This plate closes the top of a small outdoor rover's frame, 372 x 416 mm, and carries what stands above and hangs below. Datum: plate centre, y rearward.

- Frame walls, 3.04 thick, with 20 mm upward tabs: side walls x ±184.48 and ±146.44, y 0, ±110; end walls y ±206.48, x 0, ±120.
- M6 deck supports: (±175,±188), (-20,-14); 700 N down in all.
- M4 screws from above: x ±80.25, ±174.75 at y 139, 167; x -115.25, 71.25 at y -152, -104.
- Circuit boards 10 below the top face, M3: (±87,±45), (0,±30); x -47, 27 at y 149, 195.
- 20 mm grommets: (±115,20), (-115,-8), (-26,126).
- Panel parts: 12 mm switch (165.46,30); 15 mm fuses (165.46,-32), (-165.46,30); 16 mm socket (-165.46,-32).
- A 38 mm detector at (-84,-128) looks down through it.
- No access from below after assembly. 25 a year.

Everything lies in one plane, so this is a flat laser-cut blank of 5052-H32, 3.04 mm thick like the walls it is welded to. Laser cutting places all the holes in one setting, without a drilling jig.

The wall tabs enter slots with 0.4 mm of play, which locates the frame before welding. The outermost slots break through the plate's edge and become notches.

Nobody can hold a nut below once the frame is closed. The M4 holes are therefore 5.4 mm, for self-clinching nuts pressed in from underneath, and the board holes are 4.2 mm, for pressed standoffs. The five support holes are 6.6 mm, clear for M6 screws. Switch, fuses and socket get 0.2 to 0.3 mm over their threads.

Under the detector the plate is cut right away, 38 mm across, so most rays from straight below miss its metal. Slanting rays from the ground around still cross the sheet, and lose about 6% or more at 662 keV.

CAD program (CadQuery, mm):

```python
"""Top plate."""

import cadquery as cq

CORNERS = {"front left": (1, -1), "rear left": (1, 1), "rear right": (-1, 1), "front right": (-1, -1)}
PLATE = 3.04
BAR_T = 2
M6_CLEAR = 6.6
CLINCH_HOLE, STANDOFF_HOLE, GROMMET_HOLE = 5.4, 4.2, 20  # self-clinching M4 nut and M3 standoff
FRAME_W = 372
FRAME_L = 416
OUTER_X = FRAME_W / 2  # outer face of an outer rail
CHAIN_GAP = 35
INNER_X = OUTER_X - PLATE - CHAIN_GAP  # outer face of an inner rail
TAB, TAB_PLAY = 20, 0.4  # the plates interlock for welding
RAIL_TABS, END_TABS = (-110, 0, 110), (-120, 0, 120)
GROMMETS = [(115, 20), (-115, 20), (-115, -8), (-26, 126)]  # battery leads, charge leads, link and stop leads, 12 V leads
MIDDLE_POST = (-20, -14)  # it keeps the loaded deck off the batteries
POSTS = [(sx * 175, sy * 188) for sx, sy in CORNERS.values()] + [MIDDLE_POST]
STRAP_PLAY = 0.75
STRAP_SCREWS = 14
BATTERY_W = 65
BATTERY_X, BATTERY_Y, BRACKET_Y = 127.5, 129, 24
BRACKET_SCREW = 13
BRACKET_LEG = BATTERY_W / 2 + STRAP_PLAY + BAR_T / 2
HOOD_AT = (-22, -128)
HOOD_L = 170.5
EAR = 16
EAR_Y = 24
PROBE_L = 164
CRYSTAL_D = 38
CRYSTAL_L = 38
PROBE_WALL = 1
WINDOW_AT = (HOOD_AT[0] - PROBE_L / 2 + PROBE_WALL + CRYSTAL_L / 2, HOOD_AT[1])  # under the crystal, which sees the ground through the thin belly plate
SWITCH_AT = (INNER_X + CHAIN_GAP / 2, 30)
SWITCH_HOLE = 12.3
FUSE_AT = (INNER_X + CHAIN_GAP / 2, -32)
FUSE_HOLE = 15.3
CHARGE_AT = (-FUSE_AT[0], FUSE_AT[1])
CHARGE_HOLE = 16.2
FUSES = [FUSE_AT, (-SWITCH_AT[0], SWITCH_AT[1])]  # main fuse, charge fuse
BOARD_EDGE = 5
DRIVER_L, DRIVER_W = 184, 100
CONVERTER_AT, CONVERTER_L, CONVERTER_W = (-10, 172), 84, 56
MIDDLE_STANDOFF = 30
DRIVER_HOLES = [(sx * (DRIVER_L / 2 - BOARD_EDGE), sy * (DRIVER_W / 2 - BOARD_EDGE)) for sx, sy in CORNERS.values()] + [(0, sy * MIDDLE_STANDOFF) for sy in (1, -1)]
CONVERTER_HOLES = [(sx * (CONVERTER_L / 2 - BOARD_EDGE), sy * (CONVERTER_W / 2 - BOARD_EDGE)) for sx, sy in CORNERS.values()]
BRACKET_HOLES = [(sx * (BRACKET_LEG + BRACKET_SCREW), sy * STRAP_SCREWS) for sx, sy in CORNERS.values()]
BRACKET_SCREWS = [(s * BATTERY_X + x, BATTERY_Y + BRACKET_Y + y) for s in (1, -1) for x, y in BRACKET_HOLES]
HOOD_HOLES = [(sx * (HOOD_L + EAR) / 2, sy * EAR_Y) for sx, sy in CORNERS.values()]
HOOD_SCREWS = [(HOOD_AT[0] + x, HOOD_AT[1] + y) for x, y in HOOD_HOLES]
BOARD_SCREWS = DRIVER_HOLES + [(CONVERTER_AT[0] + x, CONVERTER_AT[1] + y) for x, y in CONVERTER_HOLES]

plate = (
    cq.Workplane("XY")
    .rect(FRAME_W, FRAME_L)
    .extrude(PLATE)
    .pushPoints([(s * (x - PLATE / 2), y) for s in (1, -1) for x in (OUTER_X, INNER_X) for y in RAIL_TABS])
    .rect(PLATE + TAB_PLAY, TAB + TAB_PLAY)
    .cutBlind(PLATE)
    .pushPoints([(x, s * (FRAME_L - PLATE) / 2) for s in (1, -1) for x in END_TABS])
    .rect(TAB + TAB_PLAY, PLATE + TAB_PLAY)
    .cutBlind(PLATE)
)
for places, d in ((POSTS, M6_CLEAR), (BRACKET_SCREWS + HOOD_SCREWS, CLINCH_HOLE), (BOARD_SCREWS, STANDOFF_HOLE), (GROMMETS, GROMMET_HOLE),
                  ([SWITCH_AT], SWITCH_HOLE), (FUSES, FUSE_HOLE), ([CHARGE_AT], CHARGE_HOLE), ([WINDOW_AT], CRYSTAL_D)):
    plate = plate.pushPoints(places).circle(d / 2).cutBlind(PLATE)

result = plate
```
